A servo motor's stator core is a pack 70 mm long made of 140 of these sheets, or 420,000 a year. The pack is shrunk into an aluminium bore of 88 mm that loses about 0.07 mm of grip when warm. Inside it turns a six-pole magnet rotor, 49 mm across, at up to 5,000 rpm. Nine coils of 52 turns of 0.8 mm wire lie in 18 equally spaced slots, one coil side to a slot, and are drawn in from the bore. Each pole brings about 1.05 mWb, alternating at 250 Hz.

At 250 Hz the sheets must be thin and insulated from each other. I use 0.5 mm M400-50A with an insulating coat, and 420,000 a year pays for a progressive die.

The outside is 88.1 mm, so some grip remains when the housing is warm. The 50 mm bore leaves 0.5 mm of air round the rotor. The slot flanks spread so that each tooth keeps the same width, 4.75 mm, and no part of it saturates first. Averaged over a pole, a tooth carries 0.35 mWb / (4.75 × 70 mm²) = 1.05 T, with a peak near 1.6 T. The ring behind the slots is 6 mm deep and carries half a pole's flux at about 1.2 T.

Each slot has about 68 mm² for 26 mm² of copper, and a round bottom that a liner can follow. The mouth is 2.2 mm wide, enough for two wires side by side. The tooth tips are 1.2 mm thick.

The part in build123d (millimetres):

```python
"""Stator lamination."""

from math import cos, radians, sin
from build123d import *

STATOR_D = 88
STATOR_BORE = 50
SHRINK_FIT = 0.1
SHEET_T = 0.5
SLOTS = 18
SLOT_R, SLOT_CENTRE, SLOT_NECK, SLOT_MOUTH = 3.6, 34.4, 26.2, 2.2
SLOT_PITCH = 360 / SLOTS


def slot_section(inset, start):
    """A slot along +x, from the radius start to its round bottom; its flanks leave parallel teeth."""
    r, half = SLOT_R - inset, radians(SLOT_PITCH / 2)
    neck = (r + (start - SLOT_CENTRE) * sin(half)) / cos(half)
    x, y = SLOT_CENTRE - r * sin(half), r * cos(half)
    with BuildSketch() as slot:
        with BuildLine():
            Polyline((x, y), (start, neck), (start, -neck), (x, -y))
            ThreePointArc((x, -y), (SLOT_CENTRE + r, 0), (x, y))
        make_face()
    return slot.sketch


with BuildPart() as lamination:
    with BuildSketch():
        Circle((STATOR_D + SHRINK_FIT) / 2)
        Circle(STATOR_BORE / 2, mode=Mode.SUBTRACT)
        with PolarLocations(0, SLOTS):
            add(slot_section(0, SLOT_NECK), mode=Mode.SUBTRACT)
        with PolarLocations(SLOT_NECK, SLOTS):
            Rectangle(4, SLOT_MOUTH, mode=Mode.SUBTRACT)
    extrude(amount=SHEET_T)

result = lamination.part
```
